The large gear of a turret's pan drive also has to hold the turret's bearing in its hub. Measure heights from the lower face of the mating pinion.

- Pinion: aluminium, 17 teeth, module 1.5, 20°, 8 mm wide, on an axis 51 mm away.
- Bearing: outer diameter 52 mm, from height 7 to 14. The outer ring may be touched only outside 49 mm. A fixed post, 43 mm across, stands inside.
- Hub above: underside at height 9, 79 mm across, with a shoulder on the bearing's top and four M3 threads on a 62 mm circle, at 0°, 90°, 180° and 270°.
- The fixed deck lies 1 mm below height 0.
- Load: 6.6 N·m at stall, 2.2 N·m for long periods, at up to 20 rpm; the bearing sees 17 N·m of tipping.
- No lubrication; dripping water nearby. We need 200 a year.

At a 51 mm centre distance the gear needs 51 teeth. Acetal runs dry and quietly against aluminium and takes up little water. Stall puts 6.6/0.03825 = 173 N on the teeth, about 35 MPa at the root over the pinion's 8 mm, roughly half of what acetal yields at. The blank is turned from bar and hobbed, so teeth and bore share one axis.

The bore is 49 mm up to height 7 and 52.1 mm above it. That step centres the gear on the bearing and forms a lip that clamps the outer ring up into the hub. The gear is 8.8 mm high, which leaves 0.2 mm under the hub, so the lip bears before the rim does. A gap of 0.1 mm would be too little for every bearing: a standard one of this size may be 0.12 mm narrower than 7 mm, and then the rim would meet the hub first and the outer ring would stay 0.02 mm loose. With 0.2 mm the lip still has 0.08 mm in hand on the narrowest bearing.

Only 1 mm is free below, so the four M3 cap heads sink 3.5 mm into counterbores. These leave 2.4 mm of wall to the tooth roots.

The model, in CadQuery:

```python
"""Ring gear. Its bore centres on the pan bearing, and its lip clamps the outer ring into the hub."""

from math import acos, cos, pi, radians, sin, tan
import cadquery as cq

CLEAR_M3 = 3.4
LEAD_IN = 0.5
GLUE_PLAY = 0.1
CLAMP_GAP = 0.2  # a standard bearing of this size may be 0.12 narrow
BUSH_FLANGE_T = 0.5
SHELL_TOP = 60
MODULE = 1.5
RING_TEETH = 51
BACKLASH = 0.2
LUG_DROP = 10.5
HORN_TOP = 5
SERVO_HANG = 12
PAN_SERVO_Z = SHELL_TOP - SERVO_HANG - BUSH_FLANGE_T + LUG_DROP
PAN_OD = 52
PAN_Z = 70
PAN_OUTER_LIP = 49
GEAR_SCREW_R = 31
GEAR_SINK = 3.5
GEAR_Z = PAN_SERVO_Z + HORN_TOP
HUB_Z = 72


def gear_outline(teeth):
    """Involute teeth of 20 degrees with one tooth on +x; the root must lie outside the base circle."""
    pitch = MODULE * teeth / 2
    base, tip, root = pitch * cos(radians(20)), pitch + MODULE, pitch - 1.25 * MODULE
    involute = lambda r: tan(acos(base / r)) - acos(base / r)
    half = lambda r: (pi * MODULE / 2 - BACKLASH) / (2 * pitch) + involute(pitch) - involute(r)
    at = lambda r, a: (r * cos(a), r * sin(a))
    middle, step = (root + tip) / 2, 2 * pi / teeth
    outline = cq.Workplane("XY").moveTo(*at(root, -half(root)))
    for k in range(teeth):
        a = k * step
        outline = (
            outline.threePointArc(at(middle, a - half(middle)), at(tip, a - half(tip)))
            .lineTo(*at(tip, a + half(tip)))
            .threePointArc(at(middle, a + half(middle)), at(root, a + half(root)))
        )
        if k < teeth - 1:
            outline = outline.lineTo(*at(root, a + step - half(root)))
    return outline.close()


RING_H, RING_SEAT = HUB_Z - CLAMP_GAP - GEAR_Z, PAN_Z - GEAR_Z  # the lip bears on even the narrowest bearing before the rim meets the hub

gear = (
    gear_outline(RING_TEETH)
    .extrude(RING_H)
    .faces(">Z")
    .workplane(origin=(0, 0, 0))
    .cboreHole(PAN_OUTER_LIP, PAN_OD + GLUE_PLAY, RING_H - RING_SEAT)
)
gear = (
    gear.faces(">Z")
    .edges(cq.selectors.NearestToPointSelector((0, 0, RING_H)))
    .chamfer(LEAD_IN)
)
gear = (
    gear.faces("<Z")
    .workplane(origin=(0, 0, 0))
    .polarArray(GEAR_SCREW_R, 0, 360, 4)
    .cboreHole(CLEAR_M3, 6, GEAR_SINK)
)

result = gear
```
